Dropped screws and fingers must be kept out of an upright belt axis by this fixed cover, while the carriage moves past and reaches round it. It is held at both ends of a 315 mm long bed, on blocks 20 mm long with M3 threads 10 mm from each end and 18 mm either side of the centre line. Measured from the blocks' front face, the carriage's floor passes 2 mm behind, its side walls pass 42 mm from the centre line, and a plate joining those walls passes 7 mm in front; a careless push of 20 N at mid-length must not make the cover touch the carriage. The machine is built 300 times a year.

The cover can be held only at its ends, because the carriage surrounds it everywhere else. Stiffness over that span settles its thickness.

Taking 295 mm between the screws and a strip 80 mm wide, 20 N at the middle bends 3 mm of aluminium by about 0.85 mm. That is safe within the 2 mm behind it. A 2 mm strip would bend by nearly 3 mm and rub.

I extrude the strip in 6063-T6 and saw it to 315 mm. The die also rounds the two front edges to 2.5 mm along the whole length.

The 80 mm width leaves 2 mm to each side wall of the carriage. In front, 4 mm remains to the passing plate, enough for low button-head screws. Four 3.4 mm holes are the only further work.

CAD program (CadQuery, mm):

```python
"""Z cover, laid flat: X runs up the axis, with x = 0 at 33 mm from the cover's lower end; z = 0 is the blocks' front face, and +Z points to the front."""

import cadquery as cq

CLEAR = {3: 3.4, 4: 4.5, 5: 5.5, 6: 6.6}
END_L = 20
COVER_SCREW_V = 18
COVER_HALF = 40
COVER_T = 3
Z_BED = (-33, 282)


def both(half):
    return -half, half


def end_block_u(bed):
    return bed[0] + END_L / 2, bed[1] - END_L / 2


def make_z_cover():
    cover = (
        cq.Workplane("XY", origin=(Z_BED[0], 0, 0))
        .box(Z_BED[1] - Z_BED[0], 2 * COVER_HALF, COVER_T, centered=(False, True, False))
        .edges("|X and >Z")
        .fillet(2.5)
    )
    screws = (
        cq.Workplane("XY")
        .pushPoints([(u, v) for u in end_block_u(Z_BED) for v in both(COVER_SCREW_V)])
        .circle(CLEAR[3] / 2)
        .extrude(COVER_T)
    )
    return cover.cut(screws)


result = make_z_cover()
```
